The bottom of a cart that carries a scanning robot and its turntable, 350 kg in all when loaded. The robot's control box and a computer stand on it. 150 a year, indoors, fine dust. Positions are from the cart's centre.
- Cabinet outline: 1200 × 600 mm, corners R45.
- Four corner posts stand on top, each with two M6 threads, at (±533, ±265) and (±565, ±233).
- Side panels stand on top, with M4 nuts at (-480, -286), (-114, -286), (-53, -282), (8, -286), (480, -286), (±444.5, 286) and (±586, ±184.5).
- Four swivel castors below at (±440, ±266), with M12 stems 25 long. Each wheel stands 30 mm off its stem, to any side.
- Two steel bars, 40 wide, lie flat against the underside along x = ±565 and carry the levelling feet. Their M8 screws come from below at y = -215, 0 and 215.
- When the cart rolls over a sill, its table empty, two castors may carry all 225 kg.

Everything meets this floor at given points, so what I choose is the plate and how each screw holds. I take 10 mm 6061, cut by laser, drilled in a jig and anodised; no bends, no welding.

Two castors with 225 kg take about 1.1 kN each. The nearest post screw is 93 mm from the stem, and 123 mm from the wheel when that has swivelled inward. If only a strip 150 mm wide carries that, 1100 × 123 / 2500 mm³ gives 54 MPa, which 6061-T6 bears easily.

The post and panel screws come from below and are countersunk, because the two bars lie across some of them and must sit flat. The M8 holes are tapped through the plate, so the bars go on from below without anyone holding nuts inside the cabinet. The castor holes are tapped M12 as well; the 25 mm stem leaves 15 above the plate for a lock nut.

The model, in FreeCAD:

```python
"""Cart floor."""

import FreeCAD as App
import Part
from FreeCAD import Vector

CLEARANCE = {3: 3.4, 4: 4.5, 5: 5.5, 6: 6.6, 8: 9}
SUNK_HEAD = 2.24  # ISO 10642 head over thread diameter
UP = Vector(0, 0, 1)
LENGTH = 1200
WIDTH = 600
CORNER_R = 45
POST = 75
CART_T = 10
FLANGE_SCREW = 14
POST_PORTS = [(-67, -35), (-35, -67)]
CASTORS = [(x, y) for x in (-440, 440) for y in (-266, 266)]
OUTRIGGER_X = 565
OUTRIGGER_BOLTS = (-215, 0, 215)


def holes(kind, size, points, depth):
    """Cutters for through holes of one kind: "sunk" or "tapped" for a metric size."""
    if kind == "sunk":
        r = CLEARANCE[size] / 2
        head = SUNK_HEAD * size / 2
        side = [(head, -0.3), (head, 0), (r, head - r)]
    else:
        r = size / 2
        side = [(r, -0.3)]
    profile = [(0, -0.3), *side, (r, depth + 0.3), (0, depth + 0.3), (0, -0.3)]
    half = Part.Face(Part.makePolygon([Vector(x, 0, z) for x, z in profile]))
    cutter = half.revolve(Vector(0, 0, 0), UP, 360)
    return [cutter.translated(Vector(x, y, 0)) for x, y in points]


def place(x, y, angle=0):
    return App.Placement(Vector(x, y, 0), App.Rotation(UP, angle))


def spot(frame, x, y):
    point = frame.multVec(Vector(x, y, 0))
    return point.x, point.y


CORNERS = [place(sx * LENGTH / 2, sy * WIDTH / 2, angle) for sx, sy, angle in ((1, 1, 0), (-1, 1, 90), (-1, -1, 180), (1, -1, 270))]
POST_POINTS = [spot(corner, *port) for corner in CORNERS for port in POST_PORTS]
SIDE = LENGTH / 2 - POST
END_L = WIDTH - 2 * POST - 1


def front_place(x, inset=0):
    return place(x, inset - WIDTH / 2)


def rear_place(x):
    return place(x, WIDTH / 2, 180)


# Each panel is its length and place; the outer face looks along -y of its place
END_PANELS = [(END_L, place(side * LENGTH / 2, 0, side * 90)) for side in (-1, 1)]
CART_LEFT = (446, front_place(-297))
CART_MULLION = (40, front_place(-53, 4))
CART_RIGHT = (552, front_place(244))
CART_REAR = (2 * SIDE - 1, rear_place(0))
CART_PANELS = [CART_LEFT, CART_MULLION, CART_RIGHT, CART_REAR, *END_PANELS]


def flange_points(length):
    inset = 80 if length > 1000 else 40
    return [(x, FLANGE_SCREW) for x in ((inset - length / 2, length / 2 - inset) if length > 100 else (0,))]


def panel_points(panels):
    return [spot(frame, *p) for length, frame in panels for p in flange_points(length)]


CART_FLOOR_HOLES = holes("sunk", 6, POST_POINTS, CART_T) + holes("sunk", 4, panel_points(CART_PANELS), CART_T)
CASTOR_HOLES = holes("tapped", 12, CASTORS, CART_T)
OUTRIGGER_THREADS = holes("tapped", 8, [(x, y) for x in (-OUTRIGGER_X, OUTRIGGER_X) for y in OUTRIGGER_BOLTS], CART_T)

plate = Part.makeBox(LENGTH, WIDTH, CART_T, Vector(-LENGTH / 2, -WIDTH / 2, 0))
plate = plate.makeFillet(CORNER_R, [e for e in plate.Edges if e.BoundBox.ZLength > CART_T / 2])

result = plate.cut(CART_FLOOR_HOLES + CASTOR_HOLES + OUTRIGGER_THREADS)
Part.show(result)
```
